Both ends of a servo motor's wound stator need the same insulating cap, 3,000 a year. It carries the coil heads and keeps them off rotor and housing.

Datum: the stack's end face on the shaft axis. There are nine teeth, 4.2 mm wide. Between them the slot insulation stands out 1.8 mm, running from 14 to 20.4 mm radius. The winding needle works through 2 mm slot mouths. The rotor measures 25 mm across; the housing is bored to 44 mm at one end of the stack and to 46 mm at the other. The coil heads rise about 6 mm, and loose wires cross from 6.6 mm.

At the 44 mm end the cap also sets the stator's angle. The housing has a round notch there, radius 5, centred 17.8 mm from the axis over a tooth, 3.5 mm deep and reaching 22.8 mm radius.

Wire pull while winding, then resin and 155 °C.

Nine openings, walls and wire supports in one thin piece mean injection moulding, and 3,000 a year from one cavity shape carries the tool. Glass-filled PPS stands the heat and stays stiff under the wire's pull.

A 1.4 mm floor fits round the slot insulation with 0.05 mm play. On each tooth a bar 2 mm high, rounded by 0.5 mm, lets the wire bend without a sharp edge. The inner and outer walls are 0.95 mm thick at the foot and 6.8 mm high, enough to cover the heads. The inner wall starts at 13 mm radius, 0.5 mm off the rotor, and is slit at each slot mouth for the needle.

A round lug, 3 mm high with 0.2 mm play, enters the notch. Opposite it the outer wall is set in by 0.35 mm, so that the gate's stub clears the housing. Both walls have 0.5° draft.

The part in CadQuery (millimetres):

```python
"""Stator end cap. Covers the stack's end, on the liners' overhang; its walls keep the coil heads from the rotor and the housing."""

import math
import cadquery as cq

LEAD_IN = 0.5
CLOCK_D = 10
CLOCK_AT = 17.8
SLOTS = 9
GAP_D = 26
TOOTH_W, SLOT_MOUTH, SLOT_TOP, SLOT_FLOOR = 4.2, 2, 14, 20.4  # top and floor from the axis
SLOT_TOP_R, SLOT_FLOOR_R = 0.4, 1.2  # the slot's corners
LINER_T, LINER_OUT = 0.2, 1.8  # its lips lie under the tooth tips, and its ends in the end caps
WEDGE_T = 0.5
END_CAP_T, END_CAP_H, END_CAP_PLAY, DRAFT = 1.4, 6.8, 0.05, 0.5  # its floor, its walls' height, and the play round the liners
INNER_WALL, OUTER_WALL = (GAP_D / 2, 13.95), (20.8, 21.75)  # radii
CROWN_H, CROWN_R = LINER_OUT + LINER_T, 0.5  # the wire bends over a rounded bar on each tooth
CLOCK_LUG_H, CLOCK_PLAY = 3, 0.2
GATE_FLAT, GATE_FLAT_W = 0.35, 9  # the outer wall is set in opposite the lug, so that the gate's stub clears the housing
SLOT_PITCH = 360 / SLOTS


def half_section(*corners):
    """Half the section of a round piece, from its corners (radius, z)."""
    return cq.Workplane("XZ").polyline(corners).close()


SLOT_HALF = math.radians(SLOT_PITCH / 2)
COIL_FROM = SLOT_TOP + LINER_T + WEDGE_T  # the wedge's back, from the axis


def flank(along, inset=0.0):
    """Half the slot's width at that distance from the axis."""
    return along * math.tan(SLOT_HALF) - (TOOTH_W / 2 + inset) / math.cos(SLOT_HALF)


def slot_outline(inset=0.0):
    """A slot on +X, between teeth with parallel sides."""
    top, floor = SLOT_TOP + inset, SLOT_FLOOR - inset
    corners = [(top, -flank(top, inset)), (floor, -flank(floor, inset)), (floor, flank(floor, inset)), (top, flank(top, inset))]
    return (
        cq.Sketch()
        .polygon(corners + corners[:1])
        .vertices("<X").fillet(SLOT_TOP_R - inset)
        .reset()
        .vertices(">X").fillet(SLOT_FLOOR_R - inset)
        .reset()
    )


def around(piece, start=0):
    """The piece repeated about the axis, once per slot."""
    return cq.Workplane().polarArray(0, start, 360, SLOTS).eachpoint(piece.val())


lean = END_CAP_H * math.tan(math.radians(DRAFT))
cap = cq.Workplane().circle(OUTER_WALL[1] - lean).circle(INNER_WALL[0] + lean).extrude(END_CAP_T)

crown = (
    cq.Workplane(origin=(INNER_WALL[1] - LEAD_IN, 0, 0))
    .box(
        OUTER_WALL[0] - INNER_WALL[1] + 2 * LEAD_IN,
        TOOTH_W - 2 * END_CAP_PLAY - 2 * lean,
        CROWN_H,
        centered=(False, True, False),
    )
    .edges("|X and >Z")
    .fillet(CROWN_R)
)
cap = cap.union(around(crown))

for inner, outer in (INNER_WALL, OUTER_WALL):
    wall = half_section((inner, 0), (outer, 0), (outer - lean, END_CAP_H), (inner + lean, END_CAP_H))
    cap = cap.union(wall.revolve(360, (0, 0, 0), (0, 1, 0)))

# flat for the gate, backed on the inside
back, flat = (GATE_FLAT - radius for radius in OUTER_WALL)
backing = (
    cq.Workplane("XZ")
    .polyline([(back, END_CAP_T), (back - lean, END_CAP_H), (back - LEAD_IN, END_CAP_H), (back - LEAD_IN, END_CAP_T)])
    .close()
    .extrude(GATE_FLAT_W / 2, both=True)
)
gate = (
    cq.Workplane("XZ")
    .polyline([(flat, 0), (flat + lean, END_CAP_H), (flat - LEAD_IN, END_CAP_H), (flat - LEAD_IN, 0)])
    .close()
    .extrude(GATE_FLAT_W / 2, both=True)
)
cap = cap.union(backing).cut(gate)

lug = (
    cq.Workplane()
    .center(CLOCK_AT, 0)
    .circle(CLOCK_D / 2 - CLOCK_PLAY)
    .extrude(CLOCK_LUG_H)
    .cut(cq.Workplane().circle(sum(OUTER_WALL) / 2).extrude(CLOCK_LUG_H))
)
cap = cap.union(lug)

slot = cq.Workplane().placeSketch(slot_outline(-END_CAP_PLAY)).extrude(END_CAP_T)
cap = cap.cut(around(slot, SLOT_PITCH / 2))

mouth = (
    cq.Workplane("YZ")
    .polyline([
        (lean - SLOT_MOUTH / 2, 0),
        (SLOT_MOUTH / 2 - lean, 0),
        (SLOT_MOUTH / 2, END_CAP_H),
        (-SLOT_MOUTH / 2, END_CAP_H),
    ])
    .close()
    .extrude(COIL_FROM)
)
cap = cap.cut(around(mouth, SLOT_PITCH / 2))

result = cap
```
